A foam gasket closes the gap between a transceiver cage and the front panel that it passes through. Something on the cage has to back that gasket.

Datum: cage centre line, board top; z up. Millimetres.
- Cage: nickel silver sheet, outside 57.25 wide, z 0.4 to 9.85.
- Gasket: conductive foam frame, 2.5 thick, squeezed to 1.7 against the panel's inner face. It reaches 3 beyond the cage at the top and sides, and down to z = -1.4.
- The board's front edge is 2.5 behind the panel's inner face; the part has to fit between board and gasket.
- In the cage's floor, four sprung tongues, 5.5 wide at x ±7.1 and ±21.4, rise up to 0.65 into the bays. A transceiver's latch post, 0.65 high, presses them down below the floor as it passes.
- It must earth the gasket to the cage.
- 20,000 a year.

Between the squeezed gasket and the board's edge there is 2.5 - 1.7 = 0.8 mm. A flat frame 0.4 mm thick uses half of it and leaves 0.4 mm of air to the board.

I blank the frame from nickel silver, the cage's own material, so laser spots join and earth the two. A folded rim on the cage itself would leave gaps at the corners; a closed frame has none.

The frame is 1.45 mm wide at top and sides and 1.75 mm below, down to the gasket's lower edge. Under each tongue a notch 6.3 mm wide, 0.65 mm deep from the cage's underside, gives it room, and 1.15 mm of metal remains there. Over each bay a tooth 5.4 mm wide, forked at its end, reaches the gasket's full 3 mm. Elsewhere at the top and sides the gasket's outer half is unbacked and relies on the foam's stiffness.

The frame's opening is 57.35 x 9.55 mm. At exactly the cage's outside size, 57.25 x 9.45 mm, a cage at or above that size wouldn't go in. The larger opening leaves 0.05 mm a side, which a laser spot still bridges.

The model, in CadQuery:

```python
"""Cage collar. Backs the gasket; it has a forked tooth over each bay.

Drawn lying flat: y is the height above the board's top. The gasket lies on the face at z = 0, and the thickness grows away from the panel.
"""

import cadquery as cq

CAGE_Z = 0.4
CAGE_T = 0.25
BAY_W = 14
BAY_H = 8.95
BAYS = 4
BAY_PITCH = BAY_W + CAGE_T
CAGE_W = BAYS * BAY_PITCH + CAGE_T
CAGE_H = CAGE_Z + BAY_H + 2 * CAGE_T
BAY_XS = [(i - (BAYS - 1) / 2) * BAY_PITCH for i in range(BAYS)]
TONGUE_W = 5.5
TONGUE_SET = 0.65
COLLAR_T = 0.4
COLLAR_W = 1.5
GASKET_W = 3
FRAME_BELOW = 1.8
PORT_GAP = 0.4
CAGE_GAP = 0.05  # on each side, so that the frame goes over the cage


def spans(a, b, c, d):
    """Rectangle from a to b across and from c to d up."""
    return cq.Workplane("XY").moveTo((a + b) / 2, (c + d) / 2).rect(b - a, d - c)


def cage_frame(width):
    """Flat frame round all four sides of the cage, with a notch under each tongue."""
    frame = (
        spans(-CAGE_W / 2 - width, CAGE_W / 2 + width, CAGE_Z - FRAME_BELOW, CAGE_H + width)
        .extrude(COLLAR_T)
        .edges("|Z")
        .fillet(width)
    )
    opening = spans(-CAGE_W / 2 - CAGE_GAP, CAGE_W / 2 + CAGE_GAP, CAGE_Z - CAGE_GAP, CAGE_H + CAGE_GAP).extrude(COLLAR_T)
    notches = (
        cq.Workplane("XY")
        .pushPoints([(x, CAGE_Z) for x in BAY_XS])
        .rect(TONGUE_W + 2 * PORT_GAP, 2 * TONGUE_SET)
        .extrude(COLLAR_T)
    )
    return frame.cut(opening).cut(notches)


collar = cage_frame(COLLAR_W)
for x in BAY_XS:
    tooth = spans(x - 2.7, x + 2.7, CAGE_H + 1, CAGE_H + GASKET_W).extrude(COLLAR_T)
    fork = spans(x - 0.8, x + 0.8, CAGE_H + GASKET_W - 0.8, CAGE_H + GASKET_W).extrude(COLLAR_T)
    collar = collar.union(tooth).cut(fork)

result = collar
```
